- A sheet-metal guard covers the heating plate on a reactor's lid, so that nobody touches it. Four spacers hold the guard off the lid; 48 are needed a year.
- Lid: flat top with M5 threads 12 mm deep, on a 340 mm square.
- Guard: 1.5 mm sheet with 5.5 mm holes over those threads. Its top face must stand 20 mm above the lid; its edges, folded down by 18 mm, then end 2 mm above it.
- Screws: M5 x 30, one through each spacer, tightened to about 4 kN.
- Room: 18.5 mm from the screw's axis to the guard's folded edge.
- The lid is hot in use and swings up by 70° for service.
- As little heat as possible should reach the guard.

Height is what matters: 20 mm less the 1.5 mm sheet makes the spacer 18.5 mm long. The M5 x 30 screw then has 10 mm left for the lid's 12 mm thread.

It is a plain sleeve, drilled and parted off 304 bar. Stainless steel stands the lid's heat without a coating, and conducts only about a tenth as well as aluminium. For each 100 K between lid and guard, one sleeve passes 16 × 0.000089 × 100 / 0.0185 = 8 W. In aluminium that would be about 80 W, and the guard would get much hotter.

The bore is 5.5 mm, the usual clearance for M5. The outside is 12 mm, well within the room beside the fold. That leaves a section of 89 mm², on which the screw's 4 kN makes 45 MPa, so the sleeve keeps its length.

CAD program (FreeCAD, mm):

```python
"""Guard spacer."""

import FreeCAD as App
import Part
from FreeCAD import Vector

SHEET = 1.5
FOLD = 20
CLEAR = {3: 3.4, 4: 4.5, 5: 5.5, 6: 6.6, 8: 9, 10: 11}  # clearance holes by thread

BOSS_D = 12
BOSS_H = FOLD - SHEET


def make_sleeve(inner, outer, length):
    sleeve = Part.makeCylinder(outer / 2, length)
    return sleeve.cut(Part.makeCylinder(inner / 2, length))


def make_guard_spacer():
    return make_sleeve(CLEAR[5], BOSS_D, BOSS_H)


result = make_guard_spacer()
Part.show(result)
```
